- **Job:** carries the torque of a small servo motor into the first gear stage of a robot's wrist.
- **Motor shaft:** 14 mm across, with a 5 mm key. It has a shoulder 20 mm across at 7 mm from the motor's flange face, ends at 25 mm, and has an M5 thread in its end.
- **Driven wheel:** module 1, 42 teeth, 20°, on a parallel axis 35 mm away. Its teeth lie from 14 to 24 mm.
- **Room:** a bore of 33 mm round the shaft up to 26 mm, then 24 mm across for 5 mm more.
- **Duty:** 1.95 N m at most, 4,500 rpm, often reversing, in grease.
- **Fitting:** the encoder behind the shaft must not feel a blow or a press.
- **Workshop:** cuts teeth but has no tooth grinder.
- **Quantity:** 300 a year.

At 35 mm centres a 42-tooth wheel calls for 28 teeth. That gives a 30 mm tip circle, 1.5 mm clear of the bore.

The encoder rules out a press fit. The bore is 14.02 mm, so the pinion slides on by hand. The key takes the torque, and a screw with a washer in the shaft's end clamps the pinion against the shoulder. For this it ends at 25.3 mm, 0.3 mm past the shaft, so the washer bears on the gear.

The teeth run from 12 to 25.3 mm and overlap the wheel at both ends. The first 5 mm are a plain hub 24 mm across, below the tooth roots, where the hob runs out. Between keyway and tooth root just over 3 mm of steel remain.

It is turned from quenched and tempered 42CrMo4, hobbed and broached. Hardening afterwards would warp teeth that nobody here can grind.

The model, in CadQuery:

```python
"""Motor pinion."""

import math
import cadquery as cq

WRIST_MODULE = 1
WRIST_PINION_TEETH = 28
WRIST_MOTOR_REACH = 25
WRIST_MOTOR_KEY = 5

START, END = 12, WRIST_MOTOR_REACH + 0.3
TIP = WRIST_MODULE * (WRIST_PINION_TEETH / 2 + 1)
BACKLASH = 0.05 * WRIST_MODULE

MOTOR_PINION_PROFILE = [(7.3, 7), (12, 7), (12, 12), (TIP, 12), (TIP, END), (7.3, END), (7.01, END - 0.3), (7.01, 7.3)]


def polar(radius, angle):
    return (radius * math.cos(math.radians(angle)), radius * math.sin(math.radians(angle)))


def tooth_gaps():
    """Gaps between involute spur teeth, 20 degrees, one tooth on +x."""
    pitch, pressure = WRIST_MODULE * WRIST_PINION_TEETH / 2, math.radians(20)
    base, root = pitch * math.cos(pressure), pitch - 1.25 * WRIST_MODULE

    def half_gap(r):
        roll = math.acos(min(base / r, 1))
        return math.degrees(math.pi / (2 * WRIST_PINION_TEETH) + BACKLASH / (2 * pitch) + math.tan(roll) - roll - math.tan(pressure) + pressure)

    radii = (base, pitch, TIP + 0.2)
    left, right = ([polar(r, side * half_gap(r)) for r in radii] for side in (1, -1))
    gap = (
        cq.Workplane("XY", origin=(0, 0, START))
        .moveTo(*left[0])
        .threePointArc(left[1], left[2])
        .lineTo(*right[2])
        .threePointArc(right[1], right[0])
        .lineTo(*polar(root, -half_gap(root)))
        .lineTo(*polar(root, half_gap(root)))
        .close()
        .extrude(END - START)
        .val()
    )
    return (
        cq.Workplane("XY")
        .polarArray(0, 180 / WRIST_PINION_TEETH, 360, WRIST_PINION_TEETH)
        .eachpoint(lambda loc: gap.moved(loc))
    )


# DIN 6885, on +x
keyway = cq.Workplane("XY", origin=(0, 0, 7)).box(9.3, WRIST_MOTOR_KEY, END - 7, centered=(False, True, False))

result = (
    cq.Workplane("XZ")
    .polyline(MOTOR_PINION_PROFILE)
    .close()
    .revolve(360, (0, 0), (0, 1))
    .cut(tooth_gaps())
    .cut(keyway)
)
```
